An angle sensor on the side of a leg exerciser needs a housing that a nurse can wipe and a sheet can't catch on. The datum is the knee axis and the outer face of the sensor's steel plate.

- Plate: 3 mm thick; 17 mm radius round the axis, reaching 50 mm towards the foot and 26.5 mm down. It has M3 threads at 44.5 mm towards the foot, and at 4 mm towards the hip and 22 mm down.
- Sensor: 22.2 mm across, standing 23 mm out with its tags; the wires need a few millimetres more.
- Lead: 3.8 mm, clamped 2.9 mm out from the face and 24.5 mm towards the foot. It leaves downwards.
- A turning hinge lies 9.5 mm behind the face.
- Light knocks; 1,500 a year.

ABS, moulded with a 2 mm wall, gives the rounded form in one piece. Two tapered bodies merge: a tall one over the sensor and a lower lobe over the plate's arm. The sides lean 4 degrees and the top edges have radii of 5 and 4 mm, so cloth slides off.

The rim reaches 8 mm behind the plate's face. It hides the plate's edge and stays 1.5 mm clear of the turning hinge. Above the sensor, the roof's inside is 27 mm from the face, which leaves 4 mm for the wires over the tags.

Two hollow pillars stand on the plate over its threads, so the screws press on the pillars and not on the thin rim. The heads sit in seats 2 mm deep. An M3 pan head is 2.4 mm high, so its dome stands 0.4 mm proud, but its edge lies below the surface, out of a sheet's way.

The lead's slot is open at the rim, so the cover goes on over a lead that is already wired and clamped. It narrows from 6 to 5 mm, which lets it draw from the mould.

The part in CadQuery (millimetres):

```python
"""Pod cover. The origin is on the knee axis at the rim, 8.04 mm behind the plate's outer face; x runs towards the hip, y up and z away from the leg."""

import cadquery as cq
from math import acos, atan2, cos, degrees, dist, radians, sin

CLEAR = {2.5: 2.9, 3: 3.4, 4: 4.5, 5: 5.5, 6: 6.6}  # clearance holes
PLATE_T = 3.04
FRAME_Y = 125
BOSS_TOP = 18  # to the plate's back from the axis of the leg's tube, which lies FRAME_Y from the machine's middle
POD_Y, POD_WALL, POD_DRAFT, POD_H, POD_LOBE_H, POD_BLEND = 138, 2, 4, 37, 27, 2
POD_BODY, POD_LOBE = (((0, 0), 23), ((3, -12), 19.5)), (((-12, 0), 18), ((-41, 0), 13))
POD_SCREWS, POD_BOSS = [(4, -22), (-44.5, 0)], 33
POD_SEAT = FRAME_Y + BOSS_TOP + PLATE_T - POD_Y
LEAD_OFF = 8.5


def polar(r, angle, centre=(0, 0)):
    return (centre[0] + r * cos(radians(angle)), centre[1] + r * sin(radians(angle)))


def belt(big, small):
    """Two circles and their common tangents."""
    (a, ra), (b, rb) = big, small
    way, spread = degrees(atan2(b[1] - a[1], b[0] - a[0])), degrees(acos((ra - rb) / dist(a, b)))
    return (
        cq.Workplane("XY")
        .moveTo(*polar(ra, way + spread, a))
        .threePointArc(polar(ra, way + 180, a), polar(ra, way - spread, a))
        .lineTo(*polar(rb, way - spread, b))
        .threePointArc(polar(rb, way, b), polar(rb, way + spread, b))
        .close()
    )


def revolved(profile):
    """A round piece about z from its radii and heights."""
    return cq.Workplane("XZ").polyline(profile).close().revolve(360, (0, 0), (0, 1))


def pod_body(inset=0):
    lumps = []
    for circles, height, edge in ((POD_BODY, POD_H, 5), (POD_LOBE, POD_LOBE_H, 4)):
        lumps.append(
            belt(*[(centre, r - inset) for centre, r in circles])
            .extrude(height - inset, taper=POD_DRAFT)
            .faces(">Z")
            .edges()
            .fillet(edge - inset)
        )

    def on_seam(edge):
        """Whether the edge is one where the two lumps meet."""
        middle = edge.positionAt(0.5)
        point = cq.Vertex.makeVertex(*middle.toTuple())
        return middle.z > 0.1 and all(lump.val().distance(point) < 1e-3 for lump in lumps)

    return lumps[0].union(lumps[1]).edges().filter(on_seam).fillet(POD_BLEND + inset)


POD_HEADS = (POD_H - 2, POD_LOBE_H - 2)

pod = pod_body().cut(pod_body(POD_WALL))
for at, seat in zip(POD_SCREWS, POD_HEADS):
    boss = revolved([(0, POD_SEAT), (3.1, POD_SEAT), (3.4, seat - 2), (4.4, seat - 1.5), (4.4, seat + 0.5), (0, seat + 0.5)])
    hole = revolved([(0, 0), (2, 0), (CLEAR[3] / 2, seat), (0, seat)])
    # the room for the screw's head
    head = revolved([(0, seat), (3, seat), (3.1, seat + 3), (0, seat + 3)])
    pod = pod.union(boss.translate((*at, 0))).cut(hole.translate((*at, 0))).cut(head.translate((*at, 0)))

# the lead leaves downwards
lead = (
    cq.Workplane("XZ", origin=(LEAD_OFF - POD_BOSS, 0, 0))
    .polyline([(-3, -1), (3, -1), (2.5, 13.5), (-2.5, 13.5)])
    .close()
    .extrude(20)
)

result = pod.cut(lead)
```
